- Stiffens the edge of a 3 mm steel guard plate beside a robot's right track, and closes the gap behind it.
- Datum: floor, mid-width; x forward, y outward, z up, in mm.
- Plate edge, as x/z/corner radius: 580/128/35, 611/367/60, 219/403/25, 171/323/60, 75/323/60, 27/412/25, −86/412/25, −126/323/55, −218/323/60, −270/404/25, −654/350/116, −654/128/116.
- Plate's inner face: y = 462 down to z = 245, then leaning in by 4°.
- The track's outer side moves past at y = 436; keep 8 clear.
- Mud and stones that get in must be able to fall out.
- Yearly need: 100.

The plate gives the path, so what remains is depth, thickness and where to stop. The strip stands behind the edge and reaches in to y = 446. That makes it 16 mm deep along the top and leaves 10 mm to the track. Where the plate leans in, the strip narrows to about 8 mm at the bottom, so its inner edge stays in one plane.

It is 2 mm DC01, which rolls easily round the 25 mm corners and welds to the plate. The outer face is flush with the plate's edge, so nothing catches a hose.

Along the bottom it is left out from x = −518 to 525. A closed rim would hold mud and stones against the track. The ends run 20 to 25 mm past the lower corners, so the bends themselves are still backed. A laser cuts the tapered blank and the strip is then rolled to shape.

The part in CadQuery (millimetres):

```python
"""Right side rim. Here y points to the robot's left, so the brief's outward y is negative."""

import math
import cadquery as cq

GUARD_Y = 462
GUARD_RIM = 16
GUARD_CREASE_Z = 245
GUARD_CREASE = 4
NOTCH_X = (-170, 123)
GUARD_OUTLINE = [(580, 128, 35), (611, 367, 60), (NOTCH_X[1] + 96, 403, 25), (NOTCH_X[1] + 48, 323, 60), (NOTCH_X[1] - 48, 323, 60), (NOTCH_X[1] - 96, 412, 25),
                 (NOTCH_X[0] + 84, 412, 25), (NOTCH_X[0] + 44, 323, 55), (NOTCH_X[0] - 48, 323, 60), (NOTCH_X[0] - 100, 404, 25), (-654, 350, 116), (-654, 128, 116)]
SKIN = 2


def rounded(corners):
    """A flat face through (x, z) corners; the third number rounds that corner."""
    points = [cq.Vector(x, 0, z) for x, z, _ in corners]
    face = cq.Face.makeFromWires(cq.Wire.makePolygon(points, close=True))
    for point, (_, _, radius) in zip(points, corners):
        corner = min(face.Vertices(), key=lambda v: (v.Center() - point).Length)
        face = face.fillet2D(radius, [corner])
    return face


def guard_crease(side):
    """The side plate's inner face, creased along its length, as (y, z) corners."""
    return [(side * GUARD_Y, 450), (side * GUARD_Y, GUARD_CREASE_Z), (side * (GUARD_Y - 145 * math.tan(math.radians(GUARD_CREASE))), GUARD_CREASE_Z - 145)]


def side_rim(side):
    """A rolled strip behind the side plate's edge, open along the bottom."""
    outline, inside = rounded(GUARD_OUTLINE).outerWire(), side * (GUARD_Y - GUARD_RIM)
    x0, x1 = GUARD_OUTLINE[-1][0] + GUARD_OUTLINE[-1][2] + 20, GUARD_OUTLINE[0][0] - 55
    opening = cq.Workplane("XY").box(x1 - x0, 1100, 50).translate(((x0 + x1) / 2, 0, 125))
    section = (
        cq.Workplane("YZ")
        .polyline([*guard_crease(side), (inside, 100), (inside, 450)])
        .close()
        .extrude(700, both=True)
    )
    return (
        cq.Workplane("XZ")
        .newObject([outline, *outline.offset2D(-SKIN)])
        .toPending()
        .extrude(500, both=True)
        .cut(opening)
        .intersect(section)
    )


result = side_rim(-1)
```
